This is the main body of an electric rod actuator; everything else is fixed to it. Lengths are from its front face, heights from the rod axis.
- Front guide: 45 mm diameter, from 4.5 to 30 mm, held forward by a DIN 472 45 x 1.75 ring.
- Bearing housing: 44.95 mm diameter, from 445 mm to the belt case's joint at 476 mm.
- Between them slides a piston with plastic shoes of 37.6 mm diameter. Keys 9.7 mm wide, above and below, reach 20 mm from the axis and bring 1.5 N m.
- M6 on a 40 mm square, front and rear.
- Base plate 31 mm below the axis: M6 in rows 30 mm apart at 25, 95 and 455 mm; 5 mm pins at 60 mm.
- A 4 mm round switch on each side; an M5 breather near 435 mm underneath.
- The motor hangs 28.4 mm above the axis.
- Thrust 1,740 N at peak. Dry hall; 3,000 a year.

One constant section can carry the bore, two keyways, feet, screw lobes and switch grooves, so I extrude it in 6063-T6. It is then drawn over a plug, because the shoes run directly on the 38 mm bore and the 10 mm keyways. The keyway mouths are rounded 0.5 mm to clear the roots of the keys.

Both ends are bored to 45 mm, 30 mm deep in front and 31 mm at the rear, which leaves a shoulder for guide and housing. The rear shoulder has a 0.8 mm lead-in that takes in piston and shoes. Between the ring's groove and a switch groove the wall is only about 1.2 mm, but just over the ring groove's 1.85 mm width.

The top stays 25.5 mm above the axis, clear of the motor. One pin gets a round hole and the other a 6 mm slot, so small errors in their spacing don't jam. The breather sits on a shallow spot face between the feet, and its head stays 1.5 mm above the base plate. The finish is 10 µm of anodising.

The model, in build123d:

```python
"""Body tube. Z runs rearward along the rod axis from the front face; Y is up, so the feet point to -Y."""

import math
from build123d import *

STROKE = 350
AXIS_HEIGHT = 31
LEAD_IN = 0.5
EDGE = 0.3
TAP_DRILL = {3: 2.5, 4: 3.3, 5: 4.2, 6: 5, 8: 6.8}
PITCH = {2: 0.4, 3: 0.5, 4: 0.7, 5: 0.8, 6: 1, 8: 1.25}
DRILL_POINT = 118
TUBE_LENGTH = STROKE + 126
TUBE_WIDTH = 51
TUBE_ROUND = 53
TUBE_FILLET = 1.5
TUBE_CORNER = 0.5
LOBE_R = 5.5
BOLT_SQUARE = 40
MOUNT_THREAD = 6
FRONT_TAP_DEPTH = 10
REAR_TAP_DEPTH = 12.5
FOOT_INNER, FOOT_OUTER, FOOT_ROOT, FOOT_CHAMFER = 11, 20, 9, 1
FOOT_ROWS = 30
FOOT_HOLES_AT = (25, 95, STROKE + 105)
FOOT_TAP_DEPTH = 8.5
LOCATOR_AT, LOCATOR_D, LOCATOR_SLOT, LOCATOR_DEPTH = 60, 5, 6, 5
SWITCH_D, SWITCH_MOUTH, SWITCH_X, SWITCH_Y = 4.2, 3, 23, -14.3  # groove for a 4 mm round auto switch
SWITCH_LIP_Y = -11
TUBE_BORE = 38  # the profile is drawn over a plug, as cylinder barrels are: bore +0.16/0, keyways +0.09/0
KEYWAY_WIDTH, KEYWAY_TOP = 10, 20.5
KEYWAY_MOUTH_R = 0.5  # clears the fillet at the root of a shoe's rail
BORE_LEAD_IN, KEYWAY_LEAD_R = 0.8, 2.5  # takes the piston and its shoes in from the rear
SEAT_D = 45
COVER_AT, COVER_LENGTH = 4.5, 25.5
RING_GROOVE_D, RING_GROOVE_WIDTH = 47.5, 1.85  # DIN 472, 45 x 1.75
REAR_SEAT_DEPTH = 31
BREATHER_THREAD = 5
BREATHER_HEAD = 3.5
BREATHER_SEAT, BREATHER_SEAT_D, BREATHER_AHEAD = 26, 13, 10
FRONT_SEAT_DEPTH = COVER_AT + COVER_LENGTH
HOUSING_AT = TUBE_LENGTH - REAR_SEAT_DEPTH
BREATHER_AT = HOUSING_AT - BREATHER_AHEAD
SQUARE_HOLES = [(sx * BOLT_SQUARE / 2, sy * BOLT_SQUARE / 2) for sx, sy in ((1, 1), (-1, 1), (-1, -1), (1, -1))]
FROM_BASE = (Align.CENTER, Align.CENTER, Align.MIN)
FROM_TOP = (Align.CENTER, Align.CENTER, Align.MAX)


def half_section(outside, bore=None):
    """The sketch of a turned piece, from its outline and its bore, both in rising z."""
    inside = bore or [(0, outside[0][1]), (0, outside[-1][1])]
    with BuildSketch(Plane.XZ) as section:
        Polygon(*[(d / 2, z) for d, z in inside[:1] + outside + inside[:0:-1]], align=None)
    return section.sketch


def bored(d, start, end, first=LEAD_IN, last=LEAD_IN):
    """A plain bore with a chamfer at either mouth."""
    return [(d + 2 * first, start)] * bool(first) + [(d, start + first), (d, end - last)] + [(d + 2 * last, end)] * bool(last)


def drill_depth(thread, depth):
    """How deep the tap drill goes at its full diameter."""
    return depth + 2 * PITCH[thread]


def point_length(d):
    return d / 2 / math.tan(math.radians(DRILL_POINT / 2))


def tapped_hole(thread, depth, drilled=None):
    """A blind tapped hole, from z = 0 down, to be cut from a piece."""
    d, drilled = TAP_DRILL[thread], drilled or drill_depth(thread, depth)
    with BuildPart() as hole:
        revolve(half_section([(d, -drilled), (d, -depth), (thread, -depth), (thread, 0)], [(0, -drilled - point_length(d)), (0, 0)]), Axis.Z)
    return hole.part


def tube_section():
    """The extruded profile."""
    half, floor = TUBE_WIDTH / 2, -AXIS_HEIGHT
    with BuildSketch() as section:
        Circle(TUBE_ROUND / 2)
        with Locations((0, half)):
            Rectangle(TUBE_WIDTH, half - floor, align=(Align.CENTER, Align.MAX), mode=Mode.INTERSECT)
        with Locations(*SQUARE_HOLES):
            Circle(LOBE_R)
        with Locations((0, SWITCH_LIP_Y)):
            Rectangle(TUBE_WIDTH, SWITCH_LIP_Y + BOLT_SQUARE / 2, align=(Align.CENTER, Align.MAX))
        for side in (1, -1):
            foot = [(FOOT_ROOT, -BOLT_SQUARE / 2), (FOOT_ROOT, -half + 1), (FOOT_INNER, floor), (FOOT_OUTER - FOOT_CHAMFER, floor),
                    (FOOT_OUTER, floor + FOOT_CHAMFER), (FOOT_OUTER + 1, -half + 1), (FOOT_OUTER + 1, -BOLT_SQUARE / 2)]
            Polygon(*[(side * x, y) for x, y in foot][::side], align=None)
        on_round = [v for v in section.vertices() if abs(math.hypot(v.X, v.Y) - TUBE_ROUND / 2) < 0.01]
        fillet([v for v in on_round if min(abs(v.X), abs(v.Y)) > FOOT_ROOT - 1 and abs(v.Y - SWITCH_LIP_Y) > 0.01], TUBE_FILLET)
        for side in (1, -1):
            with Locations((side * SWITCH_X, SWITCH_Y)):
                Circle(SWITCH_D / 2, mode=Mode.SUBTRACT)
            with Locations((side * half, SWITCH_Y)):
                Rectangle(2 * (half - SWITCH_X), SWITCH_MOUTH, mode=Mode.SUBTRACT)
        fillet([v for v in section.vertices() if abs(abs(v.X) - half) < 0.01 and SWITCH_Y - SWITCH_MOUTH < v.Y < SWITCH_LIP_Y + 0.01], TUBE_CORNER)
        Circle(TUBE_BORE / 2, mode=Mode.SUBTRACT)
        RectangleRounded(KEYWAY_WIDTH, 2 * KEYWAY_TOP, TUBE_CORNER, mode=Mode.SUBTRACT)
        fillet([v for v in section.vertices() if abs(math.hypot(v.X, v.Y) - TUBE_BORE / 2) < 0.01 and abs(abs(v.X) - KEYWAY_WIDTH / 2) < 0.01], KEYWAY_MOUTH_R)
    return section.sketch


FRONT_SEAT = [(SEAT_D + 2 * LEAD_IN, 0), (SEAT_D, LEAD_IN), (SEAT_D, COVER_AT - RING_GROOVE_WIDTH), (RING_GROOVE_D, COVER_AT - RING_GROOVE_WIDTH),
              (RING_GROOVE_D, COVER_AT), (SEAT_D, COVER_AT), (SEAT_D, FRONT_SEAT_DEPTH)]
REAR_SEAT = bored(SEAT_D, HOUSING_AT, TUBE_LENGTH, 0)


def keyway_outline(z, grow):
    """Both keyways, as the lead-in meets them at this height."""
    with BuildSketch(Plane.XY.offset(z)) as outline:
        RectangleRounded(KEYWAY_WIDTH + 2 * grow, 2 * (KEYWAY_TOP + grow), KEYWAY_LEAD_R + grow)
    return outline.sketch


def drafted(sketch, depth, angle, rounding=0.0):
    """A sketch pulled along Z by depth, narrowing by the draft angle, with its far edge rounded."""
    with BuildPart() as pulled:
        extrude(sketch, abs(depth), dir=(0, 0, math.copysign(1, depth)))
        start = Plane.XY.offset(sketch.bounding_box().min.Z)
        sides = [f for f in pulled.faces() if abs(f.normal_at().Z) < 0.5]
        draft(sides, start, math.copysign(angle, depth))
        if rounding:
            fillet(pulled.faces().sort_by(Axis.Z)[-1 if depth > 0 else 0].edges(), rounding)
    return pulled.part


with BuildPart() as tube:
    extrude(tube_section(), TUBE_LENGTH)
    revolve(half_section(FRONT_SEAT), Axis.Z, mode=Mode.SUBTRACT)
    revolve(half_section(REAR_SEAT), Axis.Z, mode=Mode.SUBTRACT)
    revolve(half_section([(TUBE_BORE - 2 * EDGE, HOUSING_AT - BORE_LEAD_IN - EDGE), (TUBE_BORE + 2 * BORE_LEAD_IN, HOUSING_AT)]), Axis.Z, mode=Mode.SUBTRACT)
    add(drafted(keyway_outline(HOUSING_AT, BORE_LEAD_IN), -BORE_LEAD_IN - EDGE, 45), mode=Mode.SUBTRACT)
    with Locations(*[Location((x, y, 0), (180, 0, 0)) for x, y in SQUARE_HOLES]):
        add(tapped_hole(MOUNT_THREAD, FRONT_TAP_DEPTH), mode=Mode.SUBTRACT)
    with Locations(*[(x, y, TUBE_LENGTH) for x, y in SQUARE_HOLES]):
        add(tapped_hole(MOUNT_THREAD, REAR_TAP_DEPTH), mode=Mode.SUBTRACT)
    with Locations(*[Location((side * FOOT_ROWS / 2, -AXIS_HEIGHT, z), (90, 0, 0)) for z in FOOT_HOLES_AT for side in (1, -1)]):
        add(tapped_hole(MOUNT_THREAD, FOOT_TAP_DEPTH), mode=Mode.SUBTRACT)
    with BuildSketch(Plane.XZ.offset(AXIS_HEIGHT)):
        with Locations((-FOOT_ROWS / 2, LOCATOR_AT)):
            Circle(LOCATOR_D / 2)
        with Locations((FOOT_ROWS / 2, LOCATOR_AT)):
            SlotOverall(LOCATOR_SLOT, LOCATOR_D)
    extrude(amount=-LOCATOR_DEPTH, mode=Mode.SUBTRACT)
    with Locations(Location((0, -BREATHER_SEAT, BREATHER_AT), (90, 0, 0))):
        Cylinder(BREATHER_SEAT_D / 2, BREATHER_HEAD, align=FROM_BASE, mode=Mode.SUBTRACT)
        Cylinder(BREATHER_THREAD / 2, BREATHER_SEAT - TUBE_BORE / 2, align=FROM_TOP, mode=Mode.SUBTRACT)

result = tube.part
```
